This piece closes the front of a small robot gear unit, carries its input bearing and hangs the unit on a bracket. Depths run rearward from the bracket's face; angles are about the shaft's axis.

- Bearing: 12 × 24 × 6 mm, rear face at 7.4 mm. A 13 mm snap ring turns in front of it.
- Bracket: spigot 17.6 mm across, 1 mm high; six M3 screws on a 51 mm circle, from 30°, entering 2.5 to 3.8 mm. Each may pull 32 N.
- Housing ring behind: 78 mm across, face at 7.4 mm. Six M3 bolts on a 70 mm circle, from 0°; heads 5.5 × 3 mm, seated at 4 mm. Two 3 mm dowels on that circle, at 30° and 210°, stand 3.4 mm out of the ring.
- Stud heads sweep radii of 19 to 26 mm, as far forward as 6.6 mm.
- Reaction torque 3.8 N m; greased inside; indoors.
- 50 a year, without dedicated tooling.

Fifty a year without tooling points to printing. The cover is PETG, printed on its front face. The bearing seat, shaft opening and dowel holes are then machined in one set-up, so the bracket's spigot and the bearing share an axis.

The seat is 24.1 mm, leaving 0.1 mm for epoxy, and ends at a 1.4 mm lip round the 17.6 mm opening. A ring-shaped recess 2.4 mm deep gives the stud heads 1.6 mm of clearance and leaves a 5 mm wall. Without it they would strike the cover, whose rear face is at 7.4 mm.

The holes for the heat-set M3 inserts are 4 mm across and 4 mm deep. They stay blind, with 1 mm of floor, so grease cannot leave through them. Bolt pockets 4 mm deep sink the heads below the bracket's face and keep 3.4 mm of plastic under them. The pockets are open to the rim, which has a 4 mm chamfer.

The model, in FreeCAD:

```python
"""Front cover."""

from math import cos, radians, sin

import FreeCAD as App
import Part
from FreeCAD import Vector

INPUT_BEARING = (12, 24, 6)  # 6901
M3_CLEAR = 3.4
M3_INSERT_D = 4
LEAD_IN = 0.3
BEARING_GLUE_GAP = 0.1
PIN_PLAY = 0.02
HOUSING_D = 78
COVER_L = 7.4
RIM_CHAMFER = 4
CAVITY_D = 60.8
BOLTS, BOLT_CIRCLE = 6, 70
POCKET_W, POCKET_DEPTH = 6.5, 4
PIN_D = 3
DOWEL_HOLE_DEPTH = 4.2
DOWEL_ANGLES = (150, 330)
COVER_WALL = 5
COVER_BOSS_D, SHAFT_OPENING_D = 29.6, 17.6  # the opening is bored with the bearing's seat, and centres the bracket's spigot
MOUNTS, MOUNT_CIRCLE, MOUNT_ANGLE, MOUNT_DEPTH = 6, 51, 30, 4  # a bracket's screws enter 2.5 to 3.8
INPUT_SEAT_D = INPUT_BEARING[1] + BEARING_GLUE_GAP
PIN_SLIP_D = PIN_D + PIN_PLAY


def polar(radius, angle):
    return radius * cos(radians(angle)), radius * sin(radians(angle))


def rim_at(part, diameter, z):
    """The round edges of that diameter at that height."""
    return [e for e in part.Edges if isinstance(e.Curve, Part.Circle) and abs(2 * e.Curve.Radius - diameter) < 1e-4 and abs(e.Curve.Center.z - z) < 1e-4]


DOWEL_PLACES = [polar(BOLT_CIRCLE / 2, -angle) for angle in DOWEL_ANGLES]


def bolt_pockets():
    """Six U-shaped pockets for the bolts' heads, open to the rim."""
    x, r = BOLT_CIRCLE / 2, POCKET_W / 2
    arc = Part.Arc(Vector(x, r, 0), Vector(x - r, 0, 0), Vector(x, -r, 0)).toShape()
    sides = Part.makePolygon([Vector(x, -r, 0), Vector(x + POCKET_W, -r, 0), Vector(x + POCKET_W, r, 0), Vector(x, r, 0)])
    pocket = Part.Face(Part.Wire([arc] + sides.Edges)).extrude(Vector(0, 0, POCKET_DEPTH))
    return [pocket.rotated(Vector(0, 0, 0), Vector(0, 0, 1), i * 360 / BOLTS) for i in range(BOLTS)]


cover = Part.makeCylinder(HOUSING_D / 2, COVER_L)
cover = cover.makeChamfer(RIM_CHAMFER, rim_at(cover, HOUSING_D, 0))

# Recess for the heads of the roller studs, round the bearing boss
recess = Part.makeCylinder(CAVITY_D / 2, COVER_L, Vector(0, 0, COVER_WALL))
boss = Part.makeCylinder(COVER_BOSS_D / 2, COVER_L, Vector(0, 0, COVER_WALL))
cover = cover.cut(recess.cut(boss))

# Seat of the 6901 bearing, and its lip
cover = cover.cut(Part.makeCylinder(INPUT_SEAT_D / 2, INPUT_BEARING[2], Vector(0, 0, COVER_L - INPUT_BEARING[2])))
cover = cover.cut(Part.makeCylinder(SHAFT_OPENING_D / 2, COVER_L))
cover = cover.makeChamfer(LEAD_IN, rim_at(cover, INPUT_SEAT_D, COVER_L) + rim_at(cover, SHAFT_OPENING_D, 0))

for pocket in bolt_pockets():
    cover = cover.cut(pocket)
for i in range(BOLTS):
    x, y = polar(BOLT_CIRCLE / 2, i * 360 / BOLTS)
    cover = cover.cut(Part.makeCylinder(M3_CLEAR / 2, COVER_L, Vector(x, y, 0)))

# Blind holes for the mounting inserts
for i in range(MOUNTS):
    x, y = polar(MOUNT_CIRCLE / 2, MOUNT_ANGLE + i * 360 / MOUNTS)
    cover = cover.cut(Part.makeCylinder(M3_INSERT_D / 2, MOUNT_DEPTH, Vector(x, y, 0)))

# Dowel holes
for x, y in DOWEL_PLACES:
    cover = cover.cut(Part.makeCylinder(PIN_SLIP_D / 2, DOWEL_HOLE_DEPTH, Vector(x, y, COVER_L - DOWEL_HOLE_DEPTH)))
cover = cover.makeChamfer(LEAD_IN, rim_at(cover, PIN_SLIP_D, COVER_L))

result = cover
Part.show(result)
```
